A panel prefilter sits behind the fold-down air grille of a cleanroom cabin. Two of these parts, one along its top edge and one along its bottom edge, hold it to the grille. Measure from the grille's inner face and from the filter's edge outward.

- Filter: 738 x 420 x 15 mm, 0.38 kg, with a frame 16 mm wide that may be covered; the mat inside may not.
- Air draws the filter away from the grille: 30 Pa x 0.31 m² = 9.3 N on both parts.
- Grille: two M4 studs for each part, 250 mm either side of the middle and 12 mm beyond the filter's edge, with 16 mm hand nuts. Its lower rim begins 23 mm beyond the filter's edge.
- Below the filter, air must not slip past: close the space to a wall 17 mm behind the grille, between foam strips 858 mm apart. The strips are 5 mm thick, lie on the wall and end level with the filter's lower edge; in front of them the grille's side rims stand 870 mm apart.
- The filter must stay put when the grille is lowered flat.
- Wiped with 70% isopropanol.
- 1,600 a year.

One folded strip does three jobs here: it holds the filter, centres it and blocks most of the way round it. It is a Z of 1 mm 304, laser cut and folded, which stands the isopropanol without paint.

The foot lies on the grille and is 21 mm wide, inside the 23 mm available. Its two 4.5 mm holes go over the studs, and the hand nuts keep 3 mm off the web, so they can be turned.

The web stands on the filter's edge and reaches 16 mm from the grille. That leaves 1 mm to the wall behind, and at 854 mm long the rail nearly fills the 858 mm between the foam strips. In front of the strips, 8 x 12 mm stays open at each end. With the 1 mm slit that makes 10.5 cm², which at 30 Pa lets about 16 m³/h past, so the rail alone does not shut the way below the filter. Soft foam on its neighbours has to do the rest. The designer of the foam strips is asked for one more, on the wall behind the web, 2 mm thick, 10 mm wide and 858 mm long. The grille's designer is asked for a block at each end of the lower rail, 9 mm wide, 14 mm high and 20 mm long. All three are centred on the filter's lower edge. The rail squeezes the strip to the 1 mm of the slit, and the blocks are 1 mm wider and 2 mm higher than the openings they fill. The model still lacks all of this foam, and until it is fitted the way below the filter stays open.

The toe folds over the filter at 15 mm, its exact thickness, and takes its half of the suction, 4.7 N. It is 12 mm wide, so it stays on the 16 mm frame and off the mat.

At both ends the toe is folded down into side stops, 740 mm apart inside. The filter has 1 mm of play each way and cannot slide out.

CAD program (build123d, mm):

```python
"""Prefilter rail. A Z whose web lies on the filter's edge and whose toe presses it to the grille; the toe's ends are folded down as side stops."""

from build123d import *

ON = (Align.CENTER, Align.CENTER, Align.MIN)
SIDES = (-1, 1)
THIN = 1  # the rail's sheet
CORNER_GAP = 0.3  # between the bends of two flanges
RELIEF = 1.5  # slit beside a bend that ends inside the blank
CLEAR = {3: 3.4, 4: 4.5, 5: 5.5, 6: 6.6, 8: 9, 10: 11, 16: 17.5}  # ISO 273 medium
PREFILTER_W = 738
PREFILTER_T = 15
FILTER_RAIL_L, FILTER_RAIL_FOOT, FILTER_RAIL_TOE = 854, 21, 12  # the lower rail nearly fills the width between the foam strips
FILTER_STOP_H, FILTER_STOP_PLAY = 8, 1
FILTER_STUD_X = 250
FILTER_STUD_OFF = 12


def folded(points, t):
    """A folded sheet seen end on. The points run along one face with the metal on their left; a third number is an inside radius other than t."""
    face = [Vector(point[0], point[1]) for point in points]
    ways = [(b - a).normalized() for a, b in zip(face, face[1:])]
    lefts = [Vector(-way.Y, way.X) for way in ways]
    mitres = [lefts[0], *((a + b) / (1 + a.dot(b)) for a, b in zip(lefts, lefts[1:])), lefts[-1]]
    other = [point + mitre * t for point, mitre in zip(face, mitres)]
    radii = [point[2] if len(point) > 2 else t for point in points[1:-1]]
    turns_left = [a.cross(b).Z > 0 for a, b in zip(ways, ways[1:])]
    with BuildSketch(mode=Mode.PRIVATE) as sketch:
        with BuildLine():
            FilletPolyline(*face, radius=[r + t if left else r for r, left in zip(radii, turns_left)])
            FilletPolyline(*other, radius=[r if left else r + t for r, left in zip(radii, turns_left)])
            Line(face[0], other[0])
            Line(face[-1], other[-1])
        make_face()
    return sketch.sketch


def channel(width, legs, t, radius=None):
    """A U with its back on the x axis."""
    return folded([(-width / 2, legs), (-width / 2, 0, radius or t), (width / 2, 0, radius or t), (width / 2, legs)], t)


def angle(foot, leg, t):
    """An L with its heel at the origin."""
    return folded([(0, leg), (0, 0), (foot, 0)], t)


def slab(length, width, low, high, mode=Mode.ADD):
    with Locations((0, 0, low)):
        Box(length, width, high - low, align=ON, mode=mode)


def pierce(places, diameter, reach=5):
    """Holes through what lies within reach of each place, along its z."""
    with Locations(*places):
        Cylinder(diameter / 2, 2 * reach, mode=Mode.SUBTRACT)


top, over = PREFILTER_T + THIN, PREFILTER_W + 2 * (FILTER_STOP_PLAY + THIN)
toe = over - 2 * (2 * THIN + CORNER_GAP)
with BuildPart() as rail:
    extrude(Plane.YZ * angle(FILTER_RAIL_FOOT, top, THIN), FILTER_RAIL_L / 2, both=True)
    slab(toe + 2 * RELIEF, 2 * THIN, PREFILTER_T - THIN - RELIEF, top, Mode.SUBTRACT)
    extrude(Plane.YZ * folded([(-FILTER_RAIL_TOE, PREFILTER_T), (0, PREFILTER_T), (0, PREFILTER_T / 2)], THIN), toe / 2, both=True)
    extrude(Plane((0, -FILTER_RAIL_TOE, top), (1, 0, 0), (0, 1, 0)) * channel(over, FILTER_STOP_H, THIN), FILTER_RAIL_TOE - THIN - 2 * RELIEF)
    pierce([(side * FILTER_STUD_X, FILTER_STUD_OFF) for side in SIDES], CLEAR[4])

result = rail.part
```
